- A coloured badge that looks like a small control panel, with a button and vents, on the front and the back of a toy robot.
- It sits on a flat panel 16 mm wide and 11 mm high that leans back 35°.
- The panel is 1.4 mm thick and has one square hole of 3.2 mm. The hole is 2.8 mm to the side of the panel's middle and 6.2 mm above its lower edge.
- A loop 9 mm wide stands out from the middle of the panel's lower edge and covers the lowest 1.95 mm of the panel there.
- The badge must sit straight and not turn.
- A child presses it in by hand, and it should stay there when the robot falls over.
- 100,000 a year, in one colour, with no printing.

With a single hole to work with, the hole's shape must stop the badge turning. A square peg does that. It is 3.15 mm square for the 3.2 mm hole, with a crush rib 0.3 mm wide down the middle of each face. Across the ribs it measures 3.28 mm, so it presses in 0.08 mm tight. It is 1.7 mm long, so its chamfered tip passes just through the 1.4 mm panel.

Without the ribs, the peg would be too tight for a child. On four full faces, 0.08 mm is 2.5% of the hole, which in ABS (2200 MPa) gives 0.025 x 2200 / 2 = 27 MPa on 18 mm² of contact; at a friction of 0.3 that takes a push of about 150 N, and a child's thumb gives some 50 N. The ribs touch on only 4 x 0.3 x 1.4 = 1.7 mm². They crush at some 60 MPa, so 0.3 x 60 x 1.7 = about 30 N presses the badge in. That is still plenty to hold it: it weighs 0.2 g, and a knock of 500 g in a fall pulls on it with only 1 N. The square has 0.05 mm of play beside the ribs, so it can't turn by more than 1°.

The plate is 14.4 x 8.2 mm and 1.2 mm thick, which leaves a border on the panel. The loop sets its height: the plate's lower edge is 6.2 - 4.1 = 2.1 mm up the panel, where the loop reaches 1.95 mm, so it clears the loop by 0.15 mm and sits flat. A plate 8.8 mm high would run 0.15 mm into the loop. With no printing, relief has to draw the picture. A 6 mm button stands 0.6 mm high directly over the peg, and a small pill stands 0.4 mm high. Two slots of 3.8 x 1.2 mm go right through as vents, and the panel behind shows in them.

All of this draws straight out of a two-part mould, parted at the back. ABS suits the press fit and takes the colour.

CAD program (build123d, mm):

```python
"""Badge. The origin is on the panel's face, at the middle of its width and 6.2 mm above its lower edge; z points away from the panel."""

from math import atan2, degrees, hypot
from build123d import *

CUT = Mode.SUBTRACT
WALL = 1.4
DRAFT = 1.0
LOW_DRAFT = 0.6  # tall walls, ribs and cores
RELIEF = 20.0  # sides of low, raised details
LAND = 3.0  # a face as low as this needs no draft
GRIP = 0.08  # a peg crushes its socket's flats so far; the core pins are fitted at the tool's trial, and then repeat within 0.03
LEAD = 0.3  # lead-in chamfers
BADGE_W = 14.4
BADGE_H = 8.2  # clears the loop at the panel's lower edge by 0.15
BADGE_T = 1.2
BADGE_R = 1.2
BADGE_BUTTON, BADGE_BUTTON_D, BADGE_BUTTON_H, BADGE_PILL_H = (2.8, 0.0), 6.0, 0.6, 0.4
BADGE_VENTS, BADGE_PILL, BADGE_SLOT = [(-3.8, 2.3), (-3.8, -0.1)], (-3.8, -2.6), (3.8, 1.2)
BADGE_PEG = 3.2  # square, behind the button
BADGE_PEG_CORE, BADGE_RIB_W = 3.15, 0.3  # the peg beside its crush ribs, and their width


def disc(d, x=0.0, y=0.0):
    with BuildSketch() as sketch:
        with Locations((x, y)):
            Circle(d / 2)
    return sketch.sketch


def rect(x0, x1, y0, y1, r=0.0):
    with BuildSketch() as sketch:
        with Locations(((x0 + x1) / 2, (y0 + y1) / 2)):
            if r:
                RectangleRounded(abs(x1 - x0), abs(y1 - y0), r)
            else:
                Rectangle(abs(x1 - x0), abs(y1 - y0))
    return sketch.sketch


def pad(w, h, x=0.0, y=0.0, r=0.0):
    return rect(x - w / 2, x + w / 2, y - h / 2, y + h / 2, r)


def slot(a, b, w):
    """Round-ended, between the centres a and b."""
    dx, dy = b[0] - a[0], b[1] - a[1]
    with BuildSketch() as sketch:
        with Locations((a[0] + dx / 2, a[1] + dy / 2)):
            SlotCenterToCenter(hypot(dx, dy), w, rotation=degrees(atan2(dy, dx)))
    return sketch.sketch


def pill(length, w, x=0.0, y=0.0):
    return slot((x - (length - w) / 2, y), (x + (length - w) / 2, y), w)


def tapered(sketch, z0, z1, angle=DRAFT):
    """The sketch drawn from z0 to z1, narrowing toward z1."""
    solids = extrude(Pos(0, 0, z0) * sketch, z1 - z0, dir=(0, 0, 1), mode=Mode.PRIVATE).solids()
    neutral = Plane((0, 0, z0), z_dir=(0, 0, z1 - z0))
    if angle:
        solids = [s.draft([f for f in s.faces() if abs(f.normal_at().Z) < 0.5], neutral, angle) for s in solids]
    return Part(solids)


def rise(sketch, z0, z1, angle=None, mode=Mode.ADD):
    """A wall, boss or pocket with its root or mouth at z0; it takes draft if it is higher than a land."""
    if angle is None:
        angle = 0 if abs(z1 - z0) <= LAND + 0.01 else DRAFT if abs(z1 - z0) < 8 else LOW_DRAFT
    add(tapered(sketch, z0, z1, angle), mode=mode)


with BuildPart() as badge:
    rise(pad(BADGE_W, BADGE_H, r=BADGE_R), 0, BADGE_T)
    chamfer(badge.faces().sort_by(Axis.Z)[-1].edges(), LEAD)
    rise(disc(BADGE_BUTTON_D, *BADGE_BUTTON), BADGE_T, BADGE_T + BADGE_BUTTON_H, RELIEF)
    rise(pill(*BADGE_SLOT, *BADGE_PILL), BADGE_T, BADGE_T + BADGE_PILL_H, RELIEF)
    with Locations(*BADGE_VENTS):
        rise(pill(*BADGE_SLOT), BADGE_T, 0, mode=CUT)
    rise(pad(BADGE_PEG + GRIP, BADGE_PEG + GRIP, *BADGE_BUTTON), 0, -WALL - LEAD)
    chamfer(badge.faces().sort_by(Axis.Z)[0].edges(), LEAD)
    core = pad(BADGE_PEG_CORE, BADGE_PEG_CORE, *BADGE_BUTTON)
    ribs = [pad(w, h, *BADGE_BUTTON) for w, h in ((BADGE_BUTTON_D, BADGE_RIB_W), (BADGE_RIB_W, BADGE_BUTTON_D))]
    beside = pad(BADGE_PEG + LEAD, BADGE_PEG + LEAD, *BADGE_BUTTON) - [core, *ribs]
    rise(beside, 0, -WALL - LEAD, mode=CUT)  # leaves a crush rib down the middle of each face, so that a child can press it in

result = badge.part
```
